This closes the inboard side of a cart's wheel motor and turns with it. Zero is the hub shell's open face; plus is inboard.

- Shell: bore 112 mm, tyre seat 128 mm. Six M4 threads on a 120 mm circle, and midway between alternate pairs three screw heads, 7 mm wide, which must stay reachable.
- Bearing 17 × 35 × 10 mm, from −10 to 0, its outer ring turning.
- Encoder ring, 40 mm bore, 3.5 mm wide, ending at −10.
- Sensor board's screws, outside 46 mm diameter, reach to −3.
- Shaft seal 17 × 28 × 5 mm, from 10 to 15.
- Brake disc with a 36 mm hexagonal hole, from 8 to 13, passing 10 N m. The fixed brake begins at 5, is 94 mm across and has a 46 mm bore.

The tyre must not creep off inboard. The wheel carries up to 800 N. The halls are dusty. Yearly need: 400.

One turned piece of 6061 does all of this, and the bearing seat must be true to the shell, so spigot and seat are cut in one chucking.

The flange is 134 mm across, 3 mm past the tyre's seat all round, and 3 mm thick, which leaves 2 mm to the brake. A spigot 111.96 mm wide and 2 mm deep centres it and stops 1 mm short of the sensor board's screws. Six 4.5 mm holes take the fixing screws; three of 7.5 mm pass the other heads.

A 40 mm boss carries the encoder ring outside and the bearing inside, in a 34.98 mm seat, a press fit because that ring turns.

Inboard, a neck of 43 mm reaches into the brake's bore. It is milled to a 36 mm hexagon over its last 10 mm, chamfered so that the disc finds its way on. That leaves 4 mm of wall round the seal.

The model, in FreeCAD:

```python
"""Hub cover. Centred by its spigot; it carries the inner bearing, the seal and the encoder's ring, and drives the brake's disc.

Here z runs outboard from the middle of the tyre; the hub shell's open face, the brief's zero, is at z = -23.
"""

import math

import FreeCAD as App
import Part
from FreeCAD import Vector

CLEAR = {2.5: 2.7, 3: 3.4, 4: 4.5, 5: 5.5, 6: 6.6}  # clearance holes, ISO 273
LEAD_IN = 0.5  # chamfer on seats, bores and shaft ends
TYRE_W = 46
RIM_D = 134
RIM_LIP = 3
RIM_TURN = 30
RIM_SCREWS = 3
RIM_WAY = 7.5
ROTOR_D = 112
INNER_BEARING = (17, 35, 10, 22.8)
SEAL = (17, 28, 5)
INNER_Z = -23
SEAL_Z = -38
SPIGOT_T = 2
COVER_BOSS_D = 40
COVER_PCD = 120
COVER_SCREWS = 6
HEX_FLATS, HEX_L, HEX_BLANK, HEX_LEAD_IN = 36, 10, 43, 3  # on the cover; it drives the brake's disc
GRIP = 0.04


def polar(radius, angle):
    return radius * math.cos(math.radians(angle)), radius * math.sin(math.radians(angle))


COVER_HOLES = [polar(COVER_PCD / 2, 360 * k / COVER_SCREWS) for k in range(COVER_SCREWS)]
RIM_HOLES = [polar(COVER_PCD / 2, RIM_TURN + 360 * k / RIM_SCREWS) for k in range(RIM_SCREWS)]


def corners(profile):
    """The points (radius, 0, z) of a turned piece's half section, from rows (diameter, z) or (diameter, z, chamfer)."""
    points = []
    for k, (d, z, *broken) in enumerate(profile):
        corner = Vector(d / 2, 0, z)
        neighbours = [Vector(row[0] / 2, 0, row[1]) for row in (profile[k - 1], profile[(k + 1) % len(profile)])]
        points += [corner + (p - corner).normalize() * broken[0] for p in neighbours] if broken else [corner]
    return points


def turned(profile):
    points = corners(profile)
    section = Part.Face(Part.makePolygon(points + points[:1]))
    return section.revolve(Vector(0, 0, 0), Vector(0, 0, 1), 360)


def hexagon(flats, z):
    radius = flats / 2 / math.cos(math.radians(30))
    points = [Vector(*polar(radius, 60 * k), z) for k in range(6)]
    return Part.Face(Part.makePolygon(points + points[:1]))


def pierce(piece, places, d, reach):
    """The piece with round holes at places, reaching both ways along z."""
    holes = [Part.makeCylinder(d / 2, 2 * reach, Vector(x, y, z - reach)) for x, y, z in places]
    return piece.cut(holes)


RIM_Z = TYRE_W / 2
INNER_END = INNER_Z + INNER_BEARING[2]
INNER_SEAT = INNER_BEARING[1] - GRIP / 2
RING_RELIEF = 26  # bore of the shoulders, clear of the bearings' inner rings
COVER_Z = -RIM_Z - RIM_LIP
COVER_PROFILE = [
    (SEAL[1], SEAL_Z, LEAD_IN), (HEX_BLANK, SEAL_Z, HEX_LEAD_IN), (HEX_BLANK, COVER_Z), (RIM_D, COVER_Z, LEAD_IN), (RIM_D, -RIM_Z),  # outside
    (ROTOR_D - GRIP, -RIM_Z), (ROTOR_D - GRIP, SPIGOT_T - RIM_Z, LEAD_IN), (COVER_BOSS_D, SPIGOT_T - RIM_Z), (COVER_BOSS_D, INNER_END, LEAD_IN),  # spigot and boss
    (INNER_SEAT, INNER_END, LEAD_IN), (INNER_SEAT, INNER_Z), (RING_RELIEF, INNER_Z), (RING_RELIEF, SEAL_Z + SEAL[2]), (SEAL[1], SEAL_Z + SEAL[2]),
]

# turned by 30 degrees, so the seam meets a flat of the hexagon and not a corner
cover = turned(COVER_PROFILE).rotated(Vector(0, 0, 0), Vector(0, 0, 1), 30)
cover = pierce(cover, [(x, y, COVER_Z) for x, y in COVER_HOLES], CLEAR[4], RIM_LIP)
cover = pierce(cover, [(x, y, COVER_Z) for x, y in RIM_HOLES], RIM_WAY, RIM_LIP)
around_hex = Part.makeCylinder(HEX_BLANK, HEX_L, Vector(0, 0, SEAL_Z))
around_hex = around_hex.cut(hexagon(HEX_FLATS, SEAL_Z).extrude(Vector(0, 0, HEX_L)))
cover = cover.cut(around_hex).removeSplitter()

result = cover
Part.show(result)
```
